- One sits at each end of a servo rotor's magnets. It closes the row, gives the magnets' binding a place to end, and is where the rotor is balanced.
- Shaft: 23.97 mm, with a key 6 mm wide standing 2.5 mm above a 24 mm circle.
- Magnets: tops 25.2 mm from the axis, touching the ring's face. The ring must not short their flux.
- Binding: wound at 50.4 mm diameter, lapping 3 mm onto the ring.
- The rotor is heavy on the key's side by about 110 g mm, shared between both ends. The last few g mm are drilled out on a balancing machine.
- 5000 rpm; 20,000 rings a year.

Ordinary steel against the magnets' ends would draw off their flux, so this is a non-magnetic stainless steel. I press and sinter it, because then the balancing holes come with the tool, and grind only the bore.

The outside is 50.4 mm, level with the magnets' tops, so the binding runs on without a step. At 5 mm thick the ring holds the 3 mm lap with some to spare.

Each ring has to lose about 55 g mm on the key's side. Four 5.5 mm holes at 20 mm radius, 25 degrees apart and centred on the key, take out 0.81 g each. Along the key's direction that makes 0.81 × 20 × 3.54 = 57 g mm. The rest of the face stays solid for the final drilling.

The 24 mm bore leaves 0.03 mm for adhesive, and one keyway sets the ring's angle.

The model, in build123d:

```python
"""Balance ring."""

from math import pi, radians, tan
from build123d import *

LEAD_IN = 0.5
SKEW = 5
HUB_BORE = 24
HUB_FLAT = 21
HUB_KEYWAYS = (0, 135 - SKEW, 225 + SKEW)  # for the hubs that carry the magnets; the ring has only the first
MAGNET_H = 4.2
ROTOR_D = 2 * (HUB_FLAT + MAGNET_H)
RING_T = 5
KEY_ABOVE = 2.8
BALANCE_D, BALANCE_R, BALANCE_HOLES, BALANCE_STEP = 5.5, 20, 4, 25  # holes in each ring that offset the key's weight
KEY_W = 6
UP = (Align.CENTER, Align.CENTER, Align.MIN)


def outline(corners, plane=Plane.XY):
    """A face through corners, each (u, v) or (u, v, radius)."""
    edges, spans = [], []
    for k, (u, v, *radius) in enumerate(corners):
        here = Vector(u, v)
        back, ahead = ((Vector(*c[:2]) - here).normalized() for c in (corners[k - 1], corners[(k + 1) % len(corners)]))
        half = radians(back.get_angle(ahead)) / 2
        cut = radius[0] / tan(half) if radius else 0
        spans.append((here + back * cut, here + (back + ahead).normalized() * cut * tan(pi / 4 - half / 2) if cut else None, here + ahead * cut))
    for (_, _, last), (start, middle, end) in zip(spans[-1:] + spans, spans):
        edges.append(Edge.make_line(last, start))
        if middle is not None:
            edges.append(Edge.make_three_point_arc(start, middle, end))
    face = Face(Wire(edges))
    return plane * (face if face.normal_at().Z > 0 else -face)


def half_section(corners):
    """A face to revolve about z, from (r, z) corners."""
    return outline(corners, Plane.XZ)


def hub_hole(bore, keyways=HUB_KEYWAYS):
    with BuildSketch() as sketch:
        Circle(bore / 2)
        with Locations([Rot(Z=a) for a in keyways]):
            RectangleRounded(KEY_W + 0.1, HUB_BORE / 2 + KEY_ABOVE, 0.25, align=(Align.CENTER, Align.MIN))
    return sketch.sketch


def bore_mouths(length):
    """The lead-in at each end of a bore for the shaft, to revolve."""
    r, wide = HUB_BORE / 2, HUB_BORE / 2 + LEAD_IN
    mouth = [(0, 0), (wide, 0), (r, LEAD_IN), (r - 1, LEAD_IN)]
    return half_section(mouth + [(u, length - z) for u, z in reversed(mouth)])


def ring_holes(bore):
    with BuildSketch() as sketch:
        add(hub_hole(bore, [0]))
        with PolarLocations(BALANCE_R, BALANCE_HOLES, 90 - BALANCE_STEP * (BALANCE_HOLES - 1) / 2, BALANCE_STEP * BALANCE_HOLES):
            Circle(BALANCE_D / 2)
    return sketch.sketch


bore = HUB_BORE

with BuildPart() as ring:
    Cylinder(ROTOR_D / 2, RING_T, align=UP)
    extrude(ring_holes(bore), RING_T, dir=(0, 0, 1), mode=Mode.SUBTRACT)
    revolve(bore_mouths(RING_T), mode=Mode.SUBTRACT)

result = ring.part
```
